A block of rigid foam is held down on a plastic deck by four M8 cap screws, and the foam must not be crushed when they are tightened to about 1 kN. At each screw the foam is 57 mm thick, with a 14.5 mm hole under a pocket 22 mm in diameter. The deck below is polypropylene with a 9 mm hole. In sea water the foam pulls up with about 45 N at each screw. Design the piece that goes between screw, foam and deck; 240 are needed a year.

The screw's force has to bypass the foam, while the foam's lift still has to reach the screw. A flanged sleeve can do both.

Its shank is 58 mm long, 1 mm more than the foam is thick. On 90 mm² of acetal, at 2.8 GPa, the 1 kN shortens it by 0.2 mm, so the head of a 57 mm shank would come down on the rigid foam, which would take part of the force, and nearly all of it where the block is a few tenths too thick. At 58 mm the shank stands on the deck and carries the 1 kN alone, and the foam can rise by about 0.8 mm until the head holds it. At 14 mm outside and 9 mm inside, its chamfered end presses on the deck with about 15 MPa, which polypropylene bears. The shank has 0.5 mm of play in the foam.

The head is 21.5 mm across and 4 mm thick and drops into the pocket. It bears on 198 mm² of foam, so 45 N makes only 0.23 MPa.

I turn it from acetal bar. Acetal does not corrode in the sea or set up a couple with the steel screw. A small chamfer at the foot helps it into the hole.

The model, in build123d:

```python
"""Float sleeve."""

from build123d import *

CLEAR = {2: 2.4, 2.5: 2.7, 3: 3.4, 4: 4.5, 5: 5.5, 6: 6.6, 8: 9, 10: 10.5}
PLATE = 15
UPPER_Z = 348
UPPER_TOP = UPPER_Z + PLATE
SLEEVE_D = 14
SLEEVE_HEAD_D = 21.5
SLEEVE_HEAD = 4
SLEEVE_SEAT = 420
SLEEVE_OVER = 1  # the shank is this much longer than the foam is thick, as the screw's force shortens it


def chamfered(corners):
    """The points (radius, z) of a turned outline, with its chamfers cut."""
    points = [Vector(corner[0] / 2, corner[1]) for corner in corners]
    cut = []
    for k, (corner, point) in enumerate(zip(corners, points)):
        if len(corner) == 3:
            cut += [point + (other - point).normalized() * corner[2] for other in (points[k - 1], points[(k + 1) % len(points)])]
        else:
            cut.append(point)
    return [(point.X, point.Y) for point in cut]


def turned(corners):
    """The half section of a turned piece, to be revolved about z."""
    return Face(Wire.make_polygon([(r, 0, z) for r, z in chamfered(corners)]))


SLEEVE_L = SLEEVE_SEAT - UPPER_TOP + SLEEVE_OVER
SLEEVE_SHANK = [(SLEEVE_D, -SLEEVE_L, 0.5), (SLEEVE_D, 0), (SLEEVE_HEAD_D, 0)]

with BuildPart() as sleeve:
    revolve(turned([(0, -SLEEVE_L), *SLEEVE_SHANK, (SLEEVE_HEAD_D, SLEEVE_HEAD, 0.5), (0, SLEEVE_HEAD)]), Axis.Z)
    Hole(CLEAR[8] / 2)

result = sleeve.part
```
